Please design the rotating barrel of a 28 cm³ axial piston pump, 3,000 a year. It turns at 3,000 rpm in oil at up to 80 °C, at 280 bar with peaks of 350.

Distances run forward from the valve plate's face:
- Valve plate: 80 mm across; ports 6 mm wide on a 60 mm circle, parted by 34.5° bridges, metering notches aside.
- Pistons: nine, 14.47 mm, on the same circle. Their tails travel between 7.5 and 26.5 mm. Their side load, 7.3 kN, acts at 67 mm.
- Shaft: spline of 17 teeth, 16/32 pitch, 30°, from 49 to 84 mm; 125 N m. The barrel floats along it.
- Spring: 36 mm outside, 27 mm long fitted, 450 N, between 37 mm washers 1.5 mm thick. It presses the barrel rearward and, through three 3 mm pins at 17.3 mm radius, a ball guide forward. The pins span 35 to 65 mm.
- Ball guide: starts at 65 mm, with a 34.5 mm pocket reaching 74 mm.

Fixed parts stand 41.5 mm from the axis.

The barrel must seal against the valve plate without tipping or rubbing hard. I turn it from GJS-600, which the pistons can run in without bushes, then ream the bores and broach the spline.

Side load at 67 mm would tip a barrel held only behind that plane. A 34 mm neck therefore carries the spline forward to 73 mm.

The sealing land runs from 25.5 to 34.5 mm radius. With pressure fading across its edges, oil pushes on about π/2 × (33.75² − 26.25²) = 707 mm². On average 4.5 pistons push back on 743 mm², so the film carries 95 % of the load. Outside a drained gutter, pads steady the barrel.

Each cylinder opens through a slot spanning 27.5°, less than the 34.5° bridge, so, notches aside, it can't join both ports.

The 80 mm outside clears the fixed parts by 1.5 mm. The thinnest outer wall is 2.45 mm, at the reamer's run-outs: taken as a thick ring, 35 MPa × (10² + 7.55²) / (10² − 7.55²) = 128 MPa at the peak, well under the 370 MPa at which GJS-600 yields. A 38 mm chamber holds the spring behind a circlip.

CAD program (FreeCAD, mm):

```python
"""Cylinder barrel. Z runs rearward along the shaft; the valve plate's face is at Z = 131."""

from math import acos, cos, degrees, pi, radians, sin, tan
import FreeCAD as App
import Part
from FreeCAD import Vector


def polar(radius, angle, z=0):
    return Vector(radius * cos(radians(angle)), radius * sin(radians(angle)), z)


CLIP_T = 1.5
CLIP_GROOVE = 1.6
LEAD_IN = 0.5
MODULE = 25.4 / 16
BARREL_SPLINE = (17, 24.6, 28.2)
SPLINE_PLAY = 0.15
PISTONS = 9
BORE_D = 14.5
PITCH_R = 30
BARREL_D, HUB_D, HUB_Z, BARREL_Z, BORE_END, VALVE_Z = 80, 41, 67, 75, 124.5, 131
RUN_OUT_D, RUN_OUT_L = 15.1, 3  # each cylinder is reamed to size, and ends in a run-out
NECK_D, NECK_Z = 34, 58  # the neck brings the spline into the plane of the pistons' side load
CHAMBER_D, CHAMBER_Z, CLIP_Z = 38, 94, 126
LAND = (25.5, 34.5)
LAND_H = 0.5
GUTTER_W = 2  # a drained gutter parts the land from the outer pads, which keep the barrel from tipping
PUSH_PIN_D = 3
PUSH_PIN_R = 17.3
KIDNEY_W, KIDNEY_ARC = 6, 8
ANGLES = [90 + k * 360 / PISTONS for k in range(PISTONS)]
PIN_ANGLES = [30, 150, 270]


def barrel_outline():
    neck, hub, r = NECK_D / 2, HUB_D / 2, BARREL_D / 2
    return [(neck, NECK_Z), (neck, HUB_Z), (hub - 1, HUB_Z), (hub, HUB_Z + 1), (hub, BARREL_Z), (r - 0.5, BARREL_Z), (r, BARREL_Z + 0.5),
            (r, VALVE_Z - 0.5), (r - 0.5, VALVE_Z)]


def bore_outline():
    r, run_out = BORE_D / 2, RUN_OUT_D / 2
    return [(r + LEAD_IN * tan(radians(30)), BARREL_Z), (r, BARREL_Z + LEAD_IN), (r, BORE_END - RUN_OUT_L),
            (run_out, BORE_END - RUN_OUT_L), (run_out, BORE_END)]


def turned(outline):
    """Revolves all that lies between the outline and the Z axis."""
    points = [(0, outline[0][1]), *outline, (0, outline[-1][1]), (0, outline[0][1])]
    section = Part.Face(Part.makePolygon([Vector(0, r, z) for r, z in points]))
    return section.revolve(Vector(0, 0, 0), Vector(0, 0, 1), 360)


def round_bar(d, z0, z1):
    return Part.makeCylinder(d / 2, z1 - z0, Vector(0, 0, z0))


def around(shape, angles):
    """Copies of a shape, turned about the Z axis."""
    return [shape.rotated(Vector(0, 0, 0), Vector(0, 0, 1), a) for a in angles]


def kidney(arc, width, z0, z1):
    """Curved slot on the pistons' circle, reaching as far to each side of the X axis."""
    inner, outer = PITCH_R - width / 2, PITCH_R + width / 2
    start = polar(PITCH_R, -arc, z0) + polar(width / 2, -arc - 90)
    end = polar(PITCH_R, arc, z0) + polar(width / 2, arc + 90)
    edges = [
        Part.Arc(polar(outer, -arc, z0), polar(outer, 0, z0), polar(outer, arc, z0)).toShape(),
        Part.Arc(polar(outer, arc, z0), end, polar(inner, arc, z0)).toShape(),
        Part.Arc(polar(inner, arc, z0), polar(inner, 0, z0), polar(inner, -arc, z0)).toShape(),
        Part.Arc(polar(inner, -arc, z0), start, polar(outer, -arc, z0)).toShape(),
    ]
    return Part.Face(Part.Wire(edges)).extrude(Vector(0, 0, z1 - z0))


def spline_points(spline, steps=2):
    """Points from root to tip of each involute flank, all round; a hub has play on flanks and diameters."""
    teeth, _, tip = spline
    pitch = MODULE * teeth
    low, high = pitch - MODULE, tip + 0.4
    sizes = [low + (high - low) * k / steps for k in range(steps + 1)]

    def half(d):
        pressure = acos(min(pitch * cos(pi / 6) / d, 1))
        return degrees((pi / 2 + SPLINE_PLAY / MODULE) / teeth + tan(pi / 6) - pi / 6 - tan(pressure) + pressure)
    return [[polar(d / 2, (k + 0.5) * 360 / teeth + side * half(d)) for d in sizes[::-side]] for k in range(teeth) for side in (-1, 1)]


def spline_section(spline):
    flanks = spline_points(spline)
    edges = []
    for flank, following in zip(flanks, flanks[1:] + flanks[:1]):
        a, b = flank[-1], following[0]
        middle = (a + b).normalize() * a.Length
        edges.append(Part.Arc(*flank).toShape())
        edges.append(Part.Arc(a, middle, b).toShape())
    return Part.Face(Part.Wire(edges))


barrel = turned(barrel_outline())
barrel = barrel.cut(round_bar(CHAMBER_D, CHAMBER_Z, VALVE_Z))
barrel = barrel.cut(round_bar(CHAMBER_D + 2, CLIP_Z + CLIP_T - CLIP_GROOVE, CLIP_Z + CLIP_T))

land_z = VALVE_Z - LAND_H
gutter = round_bar(2 * (LAND[1] + GUTTER_W), land_z, VALVE_Z).cut(round_bar(2 * LAND[1], land_z, VALVE_Z))
drain_l = BARREL_D - 2 * LAND[1] - GUTTER_W
drain = Part.makeBox(drain_l, GUTTER_W, LAND_H, Vector(BARREL_D / 2 - drain_l / 2, -GUTTER_W / 2, land_z))
barrel = barrel.cut(gutter.multiFuse(around(drain, ANGLES)).removeSplitter())
barrel = barrel.cut(round_bar(2 * LAND[0], land_z, VALVE_Z))

barrel = barrel.cut(spline_section(BARREL_SPLINE).extrude(Vector(0, 0, VALVE_Z)))

bore = turned(bore_outline()).translated(Vector(PITCH_R, 0, 0))
for tool in around(bore, ANGLES):
    barrel = barrel.cut(tool)

push_pin = Part.makeCylinder((PUSH_PIN_D + 0.1) / 2, CHAMBER_Z - NECK_Z, Vector(PUSH_PIN_R, 0, NECK_Z))
for tool in around(push_pin, PIN_ANGLES):
    barrel = barrel.cut(tool)

port = kidney(KIDNEY_ARC, KIDNEY_W, BORE_END - 1, VALVE_Z)
for tool in around(port, ANGLES):
    barrel = barrel.cut(tool)

result = barrel.removeSplitter()
Part.show(result)
```
